This is the front of the dress body on a small bowing figure. Sizes are from her waist hinge axis, up and along the torso. The wooden torso is 28 mm wide at the chest, its front face is 5 mm ahead of the axis, and it ends 39.5 mm up. A felt pad 9 mm across, to which the cloth is sewn, stands 4 mm out from that face, 29.5 mm up. Both arms leave the sides 29 mm up and 5 mm behind the axis; one beats through 39°, and the sleeves begin 16.9 mm from the middle. The back panel laps over this one and reaches forward to 1 mm behind the axis. A waistband covers the lower edge. The cloth must look gathered, though the shop can sew only plain seams; 500 a year.

Gathers that can't be sewn have to be moulded. Starched cotton, 0.5 mm thick, is laid damp over a block that already has the folds, pressed into their hollows, which taut cloth would bridge, and dried there. It is then trimmed.

The folds are spaced as eleven round the whole chest. They are deepest, up to 1.2 mm, 11 mm above the hinge, and die out toward the lower edge and the shoulders, where seams need smooth cloth.

The panel runs from 1 to 39.5 mm above the axis, so it starts inside the waistband and ends level with the torso. It reaches 5 mm behind the axis, which gives the back panel a 4 mm lap.

The form is 18.5 mm from the middle at the shoulders, but the cloth is trimmed straight at 16.9. Those two cuts, one on each side, open the armholes where the sleeves begin.

CAD program (build123d, mm):

```python
"""Bodice front."""

import math
from build123d import *

SHOULDER = (5, 29)
CHEST_TOP = 39.5
CLOTH, HEM_RISE, LAP, STITCH_LINE = 0.5, 0.25, 4, 1.5
SKIRT_ROWS = [(93, -35.3, 35.3, 7, 52, 2.6, -1.8), (115, -35, 35, 7, 50, 2.6, -1.8), (135, -33, 33, 7.5, 48, 2.5, -1.6),
              (160, -27, 27, 8, 45, 2.4, -1.5), (176, -22, 22, 9, 41.5, 2.4, -1.2),
              (184, -16.9, 16.9, 10, 38.6, 2.5, 0), (189, -15.5, 15.5, 10.8, 37.9, 2.5, 0)]
SKIRT_HEM, SKIRT_TOP, SKIRT_SEAM, SKIRT_FOLDS = 96.5, 185.5, 28, 13
APRON_ROWS = [(122, -38.5, 38.5, 5.5, 52, 2.6, 0.8), (135, -35.8, 35.8, 6, 50, 2.6, 0.9), (160, -28, 28, 6.5, 46, 2.4, 1.3),
              (174, -23.6, 23.6, 7.8, 43, 2.4, 1.8), (180.5, -21, 21, 8.3, 41, 2.4, 1.4),
              (184, -17.4, 17.4, 9.5, 38.5, 2.5, 0), (191, -16.4, 16.4, 9.9, 38.1, 2.5, 0)]
APRON = Pos(0, 35, 136) * Rot(11, 0, 0)  # the corner line of its hem, which dips toward the front
APRON_L, APRON_FOLDS, HEM_W = 52, 17, 3
BAND_ROWS = [(182, -18.3, 18.3, 8.6, 39.4, 2.5, 0), (187, -17.4, 17.4, 9.2, 38.8, 2.5, 0), (194, -16.5, 16.5, 9.6, 38.4, 2.5, 0)]
BAND_BOTTOM, BAND_TOP, BAND_SEAM = 184, 191.5, 24
BODICE_ROWS = [(-8, -15.2, 15.2, -10.1, 13.4, 2.6, 0), (0, -15.3, 15.3, -9.8, 14.9, 2.6, 0), (6, -15.9, 15.9, -9.9, 15.8, 2.6, -0.3),
               (11, -16.7, 16.7, -12, 16, 3, -1.2), (20, -16.6, 16.6, -12, 15, 3, -0.8),
               (29, -18.5, 18.5, -10.5, 14, 3, 0), (35, -16, 16, -8.5, 13, 3, 0), (42, -11, 11, -7.5, 11.5, 2.6, 0)]
BODICE_HALF, BODICE_FRONT_HEM, BODICE_BACK_HEM, BODICE_FOLDS = 16.9, 1, -2.5, 11
RIGHT_SLEEVE_ROWS = [(-5, -21, -16, -4, 2, 2, 0), (-4, -23, -14, -8, 5.5, 2.2, 0), (0, -25.5, -13, -13, 8, 2.4, -0.4),
                     (6, -27.5, -14, -18, 7.5, 2.5, -0.8), (13, -28.3, -17.4, -20.5, 6, 2.5, -0.9),
                     (21, -28.5, -17.4, -21.5, 5, 2.5, -0.6), (29, -29, -17.5, -18.5, 5, 2.3, 0), (36, -29.5, -17.5, -15.5, 6, 2.2, 0)]
LEFT_SLEEVE_ROWS = [(-14, 15, 19, -11, -6, 2, 0), (-12, 13.5, 21, -13, -2, 2.2, 0), (-7, 13.5, 25.5, -17, 2, 2.4, -0.3),
                    (-1, 13.8, 28, -21, 6, 2.5, -0.4), (5, 16.6, 28.8, -24.5, 6, 2.3, -0.3),
                    (10, 17.8, 29, -27, 4, 2.2, 0), (17, 18.4, 29, -30, 1.5, 2, 0)]
RIGHT_CUFF, LEFT_CUFF, SLEEVE_FOLDS, SLEEVE_SEAM, SLEEVE_LAP = 33.5, 13.5, 7, 21, 2
KERCHIEF_ROWS = [(20, -19, 19, -12.6, 16, 3, 0.5), (29, -19.2, 19.2, -11.2, 14.6, 3, 0.7), (35, -16.6, 16.6, -9.3, 13.6, 3, 0.7),
                 (40, -13.3, 13.3, -8.6, 12.6, 2.7, 0.4), (45, -10.6, 10.6, -8.5, 11, 2.2, 0),
                 (51, -9, 9, -8, 9.8, 2, 0)]
KERCHIEF_SLOPE, KERCHIEF_FROM, KERCHIEF_TO, KERCHIEF_CAPE, KERCHIEF_SEAM, KERCHIEF_FOLDS = 35, 20, 33.3, (36, 48), 1, 9
BONNET_ROWS = [(-16.8, -5, 5, 26, 38.5, 2.4, 0), (-15.6, -9, 9, 17, 41, 2.8, -0.3), (-11, -11.3, 11.3, 8, 41.4, 2.5, -0.4),
               (-3, -13.2, 13.2, 4.8, 40.6, 2.2, 0), (3, -13.8, 13.8, 5.3, 39.9, 2.1, 0),
               (10, -15, 15, 7, 40.6, 2, 0)]
BONNET_BRIM, BONNET_NECK, BONNET_FOLDS, RIBBON = 7, 9, 15, (-5, 3.5)


def block(x0, x1, y0, y1, z0, z1):
    return Solid.make_box(x1 - x0, y1 - y0, z1 - z0, Plane((x0, y0, z0)))


def eased(rows, count):
    """Rows at even steps, on curves that pass through the given ones and never overshoot them."""
    steps = [math.hypot(b[0] - a[0], max(abs(v - u) for u, v in zip(a[1:5], b[1:5]))) for a, b in zip(rows, rows[1:])]
    rates = [[(v - u) / h for u, v in zip(a, b)] for a, b, h in zip(rows, rows[1:], steps)]
    slopes = [rates[0], *([2 * p * q / (p + q) if p * q > 0 else 0 for p, q in zip(a, b)] for a, b in zip(rates, rates[1:])), rates[-1]]
    out = []
    for i in range(count):
        s, k = i * sum(steps) / (count - 1), 0
        while k < len(steps) - 1 and s > steps[k]:
            s, k = s - steps[k], k + 1
        t, h = s / steps[k], steps[k]
        out.append([(1 + 2 * t) * (1 - t) ** 2 * a + t * (1 - t) ** 2 * h * p + t * t * (3 - 2 * t) * b + t * t * (t - 1) * h * q
                    for a, b, p, q in zip(rows[k], rows[k + 1], slopes[k], slopes[k + 1])])
    return out


def closed_curve(points):
    return Wire([Edge.make_spline(points, periodic=True, parameters=list(range(len(points) + 1)))])


def dress_form(rows, folds=0, grow=0.0):
    """The smooth solid through rows, with so many folds round it, grown or shrunk all over."""
    grid, count = [], max(36, 5 * folds)
    for z, x0, x1, y0, y1, full, depth in eased(rows, 14):
        grid.append([])
        for j in range(count):
            turn = math.tau * j / count + 1.4
            c, s = math.cos(turn), math.sin(turn)
            reach = (abs(c) ** full + abs(s) ** full) ** (-1 / full)
            fold = depth * (1 + math.sin(folds * turn + math.sin(3 * turn))) / 2
            grid[-1].append(Vector((x0 + x1) / 2 + ((x1 - x0) / 2 * reach + fold) * c, (y0 + y1) / 2 + ((y1 - y0) / 2 * reach + fold) * s, z))
    rings = []
    for k, ring in enumerate(grid):
        below, above = grid[max(k - 1, 0)], grid[min(k + 1, len(grid) - 1)]
        normals = [(ring[(j + 1) % count] - ring[j - 1]).cross(above[j] - below[j]).normalized() for j in range(count)]
        lift = -1 if k == 0 else sum(n.Z for n in normals) / count
        flat = [Vector(n.X, n.Y) for n in normals]
        rings.append(closed_curve([p + (f * ((1 - n.Z * lift) / f.length**2) + Vector(0, 0, lift)) * grow for p, n, f in zip(ring, normals, flat)]))
    return Solid.make_loft(rings)


def blocked(rows, folds, grow, hem):
    """A form, with the slight rise of the hem where it lies inside the solid hem."""
    form = dress_form(rows, folds, grow)
    return form.fuse(dress_form(rows, folds, grow + HEM_RISE) & hem) if hem else form


def panel_form(name, grow=0.0):
    """The outside of a cloth panel before it is trimmed; less the cloth's thickness, its block."""
    rows, folds, layer, frame, _, hem = PANELS[name]
    return blocked(rows, folds, layer + grow, hem and frame * hem).transform_shape(Matrix(frame.inverse().wrapped.Transformation()))


FAR = 60
FLAT = Location()
RIGHT_LAP, LEFT_LAP = Rot(0, KERCHIEF_SLOPE, 0), Rot(0, -KERCHIEF_SLOPE, 0)
SEAM_U = SHOULDER[0]


def hem_below(z):
    return block(-FAR, FAR, -FAR, FAR, z - 20, z)


def hem_above(z):
    return block(-FAR, FAR, -FAR, FAR, z, z + 20)


APRON_HEM = block(-FAR, FAR, -FAR, 4, -4, APRON_L - 9) - block(-FAR, FAR, -FAR, -HEM_W, HEM_W, FAR)
BAND_HEM, RIGHT_HEM, LEFT_HEM = hem_below(BAND_BOTTOM + STITCH_LINE), hem_above(RIGHT_CUFF - HEM_W), hem_above(LEFT_CUFF - HEM_W)
PANELS = {
    "Skirt front": (SKIRT_ROWS, SKIRT_FOLDS, 0, FLAT, (-FAR, FAR, -FAR, SKIRT_SEAM + LAP, SKIRT_HEM, SKIRT_TOP), hem_below(SKIRT_HEM + HEM_W)),
    "Skirt back": (SKIRT_ROWS, SKIRT_FOLDS, CLOTH, FLAT, (-FAR, FAR, SKIRT_SEAM, FAR, SKIRT_HEM, SKIRT_TOP), hem_below(SKIRT_HEM + HEM_W)),
    "Apron": (APRON_ROWS, APRON_FOLDS, 0, APRON, (-FAR, FAR, -FAR, 0, 0, APRON_L), APRON_HEM),
    "Waistband": (BAND_ROWS, 0, 0, FLAT, (-FAR, FAR, -FAR, BAND_SEAM + LAP, BAND_BOTTOM, BAND_TOP), BAND_HEM),
    "Waistband back": (BAND_ROWS, 0, CLOTH, FLAT, (-FAR, FAR, BAND_SEAM, FAR, BAND_BOTTOM, BAND_TOP), BAND_HEM),
    "Bodice front": (BODICE_ROWS, BODICE_FOLDS, 0, FLAT, (-BODICE_HALF, BODICE_HALF, -FAR, SEAM_U, BODICE_FRONT_HEM, CHEST_TOP), None),
    "Bodice back": (BODICE_ROWS, BODICE_FOLDS, CLOTH, FLAT, (-BODICE_HALF, BODICE_HALF, SEAM_U - LAP, FAR, BODICE_BACK_HEM, CHEST_TOP), None),
    "Right sleeve": (RIGHT_SLEEVE_ROWS, SLEEVE_FOLDS, 0, FLAT, (-FAR, -SLEEVE_SEAM, -FAR, FAR, -FAR, RIGHT_CUFF), RIGHT_HEM),
    "Right undersleeve": (RIGHT_SLEEVE_ROWS, SLEEVE_FOLDS, -CLOTH, FLAT, (-SLEEVE_SEAM - SLEEVE_LAP, -BODICE_HALF, -FAR, FAR, -FAR, RIGHT_CUFF), RIGHT_HEM),
    "Left sleeve": (LEFT_SLEEVE_ROWS, SLEEVE_FOLDS, 0, FLAT, (SLEEVE_SEAM, FAR, -FAR, FAR, -FAR, LEFT_CUFF), LEFT_HEM),
    "Left undersleeve": (LEFT_SLEEVE_ROWS, SLEEVE_FOLDS, -CLOTH, FLAT, (BODICE_HALF, SLEEVE_SEAM + SLEEVE_LAP, -FAR, FAR, -FAR, LEFT_CUFF), LEFT_HEM),
    "Kerchief left lap": (KERCHIEF_ROWS, KERCHIEF_FOLDS, 0, LEFT_LAP, (15, FAR, -FAR, KERCHIEF_SEAM, KERCHIEF_FROM, KERCHIEF_TO), None),
    "Kerchief right lap": (KERCHIEF_ROWS, KERCHIEF_FOLDS, CLOTH, RIGHT_LAP, (-FAR, -10, -FAR, KERCHIEF_SEAM, KERCHIEF_FROM, KERCHIEF_TO), None),
    "Kerchief cape": (KERCHIEF_ROWS, KERCHIEF_FOLDS, CLOTH, FLAT, (-FAR, FAR, KERCHIEF_SEAM, FAR, *KERCHIEF_CAPE), None),
    "Bonnet": (BONNET_ROWS, BONNET_FOLDS, 0, FLAT, (-FAR, FAR, BONNET_NECK, FAR, -FAR, BONNET_BRIM), hem_above(BONNET_BRIM - 2)),
    "Bonnet ribbon": (BONNET_ROWS, BONNET_FOLDS, CLOTH, FLAT, (-FAR, FAR, BONNET_NECK + 3, FAR, *RIBBON), hem_above(RIBBON[1] - STITCH_LINE)),
}
name = "Bodice front"

with BuildPart() as cloth:
    add(panel_form(name))
    add(block(*PANELS[name][4]), mode=Mode.INTERSECT)
    add(panel_form(name, -CLOTH), mode=Mode.SUBTRACT)

result = cloth.part
```
